This tray closes a paper punch from below, stands on the desk and catches the chips; 200,000 a year. Measure x from the middle, y from the tray's front, z from the desk.

The steel base above it spans y 1.7 to 60.3 and comes down to z 1.2. Its ends, x ±86.5 to 91.5, stop at z 3 from y 8.7 to 25.5, where the page guide passes under and its dog is stopped. A stiffener bar behind the base's front edge reaches back to y 8.7, also down to z 1.2. The base has windows, 10.8 mm long, at x ±65, front and rear, z 4.4 to 7.2. Rivet heads at its ends reach x ±93.3. Chips fall at y 16, out to x ±76, from slots whose underside is at z 9.2.

A page guide, 12 mm wide and 1.6 thick, slides out to the right at y 17, z 0.8. It is 81 mm long from its fence, which stops at x 95, 105, 128.5, 139.5 and 148.5. A springy tooth, 78.5 mm behind the fence, sticks out 1.6 mm to the rear. A dog, 62 mm behind the fence at y 13, stands 1.6 mm high. Chips must not jam it.

Users take the tray off by thumb. The mould must open straight.

Polypropylene bends without cracking at the snaps and is kind to the desk. The tray is moulded with 1.2 mm walls, 190 × 62 mm. Its outer walls have 1 degree of draft and the inner wall half a degree; the ribs and the guide's way are low and have none.

Four barbs reach 0.6 mm into the base's windows. Their holding faces slope at 45 degrees, so a push on the 20 mm tab at either end cams them out. Slits 30 mm long at the foot of the walls let these bow, and let the mould form the barbs' undersides from below, without slides.

An inner wall, 159 mm long, rings the chips and ends 0.4 mm under the base's slots. The guide runs in a tunnel inside it, also formed from below. The tunnel's roof falls 25 degrees to the rear under the dies and then runs level, so chips slide away from the dies. Five notches in its side take the tooth, and gates in the walls let the dog in. Every opening in the floor lies outside the ring or under that roof.

The model, in FreeCAD:

```python
"""Chip tray."""

import FreeCAD as App
import Part
from FreeCAD import Vector
from math import radians, tan

HOLE_D = 5.5
PIN_Y = 16
TRAY_L, TRAY_H, WALL, DRAFT, EAR_H, EAR_INSET, EAR_R = 190, 8, 1.2, 1, 11, 4, 2
TRAY_W, TRAY_RIB, TRAY_RIB_H, TRAY_RIB_YS, ROOT_R = 62, 1, 2.5, (39, 48), 0.35
RING_L, RING_REAR, RING_H = 159, 57.5, 8.8
BARB_XS, BARB_L, BARB_Z, BARB, BARB_H, BARB_SPAN = (-65, 65), 10, 4, 1.1, 3.2, 30
TAB_L, TAB_W, TAB_Y = 3, 20, 42
GUIDE_STOPS = [TRAY_L / 2, *[page / 2 for page in (210, 257, 279, 297)]]
GUIDE_Y = 17
GUIDE_Z = 0.8
GUIDE_W = 12
GUIDE_T = 1.6
GUIDE_L = 81
GUIDE_PLAY = 0.15
TOOTH_X, TOOTH_H, TOOTH_TIP, NOTCH_H = 2.5 - GUIDE_L, 1.6, 0.4, 1
TOOTH = [(s * (TOOTH_TIP / 2 + TOOTH_H - y), y) for s, y in ((-1, 0), (1, 0), (1, TOOTH_H), (-1, TOOTH_H))]  # its 45 degree flanks ride from notch to notch
DOG_Y = -4
DOG_W = 1.6
DOG_H = 1.6
WAY_FRONT, WAY_REAR, WAY_TOP = GUIDE_Y - GUIDE_W / 2 - GUIDE_PLAY, GUIDE_Y + GUIDE_W / 2 + GUIDE_PLAY, GUIDE_Z + GUIDE_T + GUIDE_PLAY
WAY_START, CHUTE_T, CHUTE_SLOPE, CHUTE_FOOT = GUIDE_STOPS[0] - GUIDE_L - 1, 0.9, 25, PIN_Y + HOLE_D / 2
UP = Vector(0, 0, 1)


def drafted(length, width, height, draft, base):
    """A block centred on its base point, whose sides lean inwards by the draft angle."""
    lean = height * tan(radians(draft))
    x, y = length / 2, width / 2
    wedge = Part.makeWedge(-x, 0, -y, lean - y, lean - x, x, height, y, y - lean, x - lean)
    return wedge.rotated(Vector(0, 0, 0), Vector(1, 0, 0), 90).translated(base)


def rounded(length, width, radius, height, draft, base):
    """A drafted block with rounded corners, of the given radius at the base."""
    lean = height * tan(radians(draft))
    x, y = length / 2 - radius, width / 2 - radius
    corners, cones = [], []
    for i, (cx, cy) in enumerate(((x, y), (-x, y), (-x, -y), (x, -y))):
        center = base + Vector(cx, cy, 0)
        corner = Part.makeBox(2 * radius, 2 * radius, height, center)
        cone = Part.makeCone(radius, radius - lean, height, center, UP, 90)
        corners.append(corner.rotated(center, UP, 90 * i))
        cones.append(cone.rotated(center, UP, 90 * i))
    return drafted(length, width, height, draft, base).cut(corners).multiFuse(cones).removeSplitter()


def profile(points, x, length):
    """A (y, z) outline extruded along X, starting at x."""
    points = [Vector(x, y, z) for y, z in points]
    return Part.Face(Part.makePolygon(points + points[:1])).extrude(Vector(length, 0, 0))


def tray_form(inset):
    """The solid inside the tray's outer face (inset 0) or its inner face (inset WALL)."""
    height = TRAY_H - inset
    lean = height * tan(radians(DRAFT))
    return rounded(
        TRAY_L - 2 * (inset + lean),
        TRAY_W - 2 * (inset + lean),
        2 * ROOT_R - lean,
        height,
        -DRAFT,
        Vector(0, TRAY_W / 2, inset),
    )


def chute(x0, x1, y0, y1, eaves):
    """A drafted block on the desk, under a roof that falls to the rear as far as the dies reach and then runs level."""
    block = drafted(x1 - x0, y1 - y0, RING_H, DRAFT / 2, Vector((x0 + x1) / 2, (y0 + y1) / 2, 0))
    under_roof = profile(
        [(0, 0), (TRAY_W, 0), (TRAY_W, eaves), (CHUTE_FOOT, eaves), (0, eaves + CHUTE_FOOT * tan(radians(CHUTE_SLOPE)))],
        0,
        TRAY_L,
    )
    return block.common(under_roof)


def at_barbs(piece):
    """Copies of a piece of the front wall at each barb, front and rear."""
    row = [piece.translated(Vector(x, 0, 0)) for x in BARB_XS]
    return row + [copy.rotated(Vector(0, TRAY_W / 2, 0), UP, 180) for copy in row]


def tray_hollows():
    """What the mould forms from below, so that it needs no slides."""
    # The guide's tunnel, wider where the tooth runs, with a notch for each stop
    tunnel = chute(WAY_START, RING_L / 2 - WALL, WAY_FRONT, CHUTE_FOOT, WAY_TOP)
    start = Vector(WAY_START, WAY_FRONT, 0)
    hollows = [
        Part.makeBox(RING_L / 2 + 0.1 - WAY_START, WAY_REAR - WAY_FRONT, WAY_TOP, start),
        Part.makeBox(
            GUIDE_STOPS[-1] + TOOTH_X + TOOTH[1][0] - WAY_START,
            GUIDE_PLAY + GUIDE_W + TOOTH_H - NOTCH_H,
            WAY_TOP,
            start,
        ),
    ]
    points = [Vector(x, y, 0) for x, y in TOOTH]
    notch = Part.Face(Part.makePolygon(points + points[:1])).extrude(Vector(0, 0, WAY_TOP))
    for x in GUIDE_STOPS:
        hollows.append(notch.translated(Vector(x + TOOTH_X, GUIDE_Y + GUIDE_W / 2, 0)))
    # Its way out through the end wall
    hollows.append(
        Part.makeBox(2 * WALL, WAY_REAR - WAY_FRONT, WAY_TOP, Vector(TRAY_L / 2 - WALL - 0.3, WAY_FRONT, 0))
    )
    # Gates in the inner wall and the end wall let the dog in
    gate_w = DOG_W + 4 * GUIDE_PLAY
    for x in (RING_L, TRAY_L):
        corner = Vector(x / 2 - WALL - 0.3, GUIDE_Y + DOG_Y - gate_w / 2, 0)
        hollows.append(Part.makeBox(WALL + 0.4, gate_w, WAY_TOP + DOG_H, corner))
    # Slits let the walls bow, and leave a 45 degree ramp under each barb
    slit = profile(
        [(WALL, 0), (2 * WALL + 0.2, 0), (2 * WALL + 0.1, BARB_Z + WALL + 0.1), (WALL + 0.06, BARB_Z + 0.06)],
        -BARB_SPAN / 2,
        BARB_SPAN,
    )
    return tunnel.multiFuse(hollows + at_barbs(slit)).removeSplitter()


outer, inner, hollows = tray_form(0), tray_form(WALL), tray_hollows()
front, way = WAY_FRONT - WALL, WAY_REAR - WAY_FRONT
roof = chute(WAY_START - WALL, (RING_L - WALL) / 2, front + WALL / 2, WAY_REAR + TOOTH_H + CHUTE_T, WAY_TOP + CHUTE_T)
tray = outer.cut(inner)

# The end walls rise to close the ends of the base
ears = []
for x in (-(TRAY_L - WALL) / 2, (TRAY_L - WALL) / 2):
    ear = drafted(WALL, TRAY_W - 2 * EAR_INSET, EAR_H - TRAY_H, DRAFT, Vector(x, TRAY_W / 2, TRAY_H))
    top_ends = [e for e in ear.Edges if e.CenterOfMass.z > EAR_H - 0.01 and e.Length < WALL]
    ears.append(ear.makeFillet(EAR_R, top_ends))

# Inner wall and floor ribs
ring_base = Vector(0, (front + RING_REAR) / 2, WALL)
ring_outer = rounded(RING_L, RING_REAR - front, 2 * ROOT_R + WALL, RING_H - WALL, DRAFT / 2, ring_base)
ring_inner = rounded(
    RING_L - 2 * WALL, RING_REAR - front - 2 * WALL, 2 * ROOT_R, RING_H - WALL, -DRAFT / 2, ring_base
)
tray = tray.multiFuse(ears + [ring_outer.cut(ring_inner)]).removeSplitter()
roots = [e for e in tray.Edges if all(abs(v.Z - WALL) < 0.001 for v in e.Vertexes)]
tray = tray.makeFillet(ROOT_R, roots)
ribs = [
    Part.makeBox(RING_L - WALL, TRAY_RIB, TRAY_RIB_H, Vector(-(RING_L - WALL) / 2, y - TRAY_RIB / 2, WALL))
    for y in TRAY_RIB_YS
]
tray = tray.multiFuse(ribs + [roof])

# Beyond its tunnel the guide lies on a sunken floor between two cheeks
cheeks = Part.makeBox(
    (TRAY_L - RING_L) / 2, way + 2 * WALL, WAY_TOP - WALL, Vector(RING_L / 2 - WALL / 2, front, WALL)
)
sunken = Part.makeBox(
    (TRAY_L - RING_L) / 2 - WALL - 0.1, way, WAY_TOP - GUIDE_Z, Vector(RING_L / 2, WAY_FRONT, GUIDE_Z)
)
tray = tray.fuse(cheeks).cut(sunken).removeSplitter()

# Barbs snap into the base's windows; a thumb on a tab at either end pushes them out again
barb = profile(
    [(-0.2, -0.2), (BARB, -0.2), (BARB, BARB + 0.4), (0, BARB_H), (-0.2, BARB_H)],
    -BARB_L / 2,
    BARB_L,
).translated(Vector(0, WALL, BARB_Z))
tab_y, tab_z = TAB_Y - TAB_W / 2, TRAY_H - WALL
tabs = Part.makeBox(TRAY_L + 2 * TAB_L, TAB_W, WALL, Vector(-TRAY_L / 2 - TAB_L, tab_y, tab_z))
tabs = tabs.makeFillet(EAR_R, [e for e in tabs.Edges if e.Length < 2 * WALL])
tabs = tabs.cut(Part.makeBox(TRAY_L - WALL, TAB_W, WALL, Vector(-(TRAY_L - WALL) / 2, tab_y, tab_z)))
tray = tray.multiFuse(at_barbs(barb) + [tabs]).cut(hollows)

result = tray.removeSplitter()
Part.show(result)
```
